- Anchors the fixed end of the linear actuator that lifts a robot's load deck.
- Datum: the actuator's pin axis, which lies across the robot; x along the push, z up, mm.
- The lug stands on a 4 mm aluminium chassis plate whose top is at z -38.4.
- The pin is a 10 mm shoulder screw with an M8 thread 13 long. Its shoulder must seat 8 mm beside the middle of the actuator's eye, which is 14 wide and 22 across.
- While lifting, the actuator pushes back on the pin toward -x with 1,000 N, 1,500 N at its peak.
- The lowered deck's underside is at z 38.6.
- The place is dry, under a sealed deck.
- 50 a year.

The lug holds a pin from one side only, against a push that always tips it the same way while lifting. I cut it from 15 mm 6061 plate, tap it flat and weld it to the chassis.

The 15 mm come from the screw: its 13 mm of thread fits inside, and the shoulder seats on a broad face. The eye keeps 1 mm from that face.

The foot is 54 long, and 42 of it lies behind the pin, where the push leans. At the peak, 1,500 N x 38.4 mm = 58 N m bends the foot. On 15 x 54 that is 8 MPa, so even metal softened by the weld has ample strength.

The back edge slopes up to a head 22 wide, with its corners rounded to 10. The top stands 12 above the pin, well under the deck.

The model, in build123d:

```python
"""Actuator lug, drawn flat: the pin's axis is z, x runs along the push and y is the height. The pin's shoulder seats on z = 0."""

import math
from build123d import *

TOP_T = 4
BAND_TOP = 468
TOP_Z = BAND_TOP + TOP_T
LIFT = 50
CRANK_R = 70
CRANK_Z = 445
CRANK_REACH = math.sqrt(CRANK_R**2 - (LIFT / 2) ** 2)
LUG_T = 15
PUSH_Z = CRANK_Z + CRANK_REACH
DOWN = (Align.CENTER, Align.CENTER, Align.MAX)


def face(origin, outward, x_dir=None):
    """A work plane whose z points out of the metal."""
    return Plane(origin, x_dir or ((0, 1, 0) if outward[0] else (1, 0, 0)), outward)


def level(z, way=1):
    return face((0, 0, z), (0, 0, way))


def holes(plane, points, d, depth):
    with Locations(plane), Locations(*points):
        Cylinder(d / 2, depth, align=DOWN, mode=Mode.SUBTRACT)


foot = TOP_Z - PUSH_Z
with BuildPart() as lug:
    with BuildSketch() as flat:
        Polygon((-42, foot), (12, foot), (12, 12), (-10, 12), align=None)
        fillet(flat.vertices().group_by(Axis.Y)[-1], 10)
    extrude(amount=LUG_T)
    holes(level(LUG_T), [(0, 0)], 8, LUG_T)

result = lug.part
```
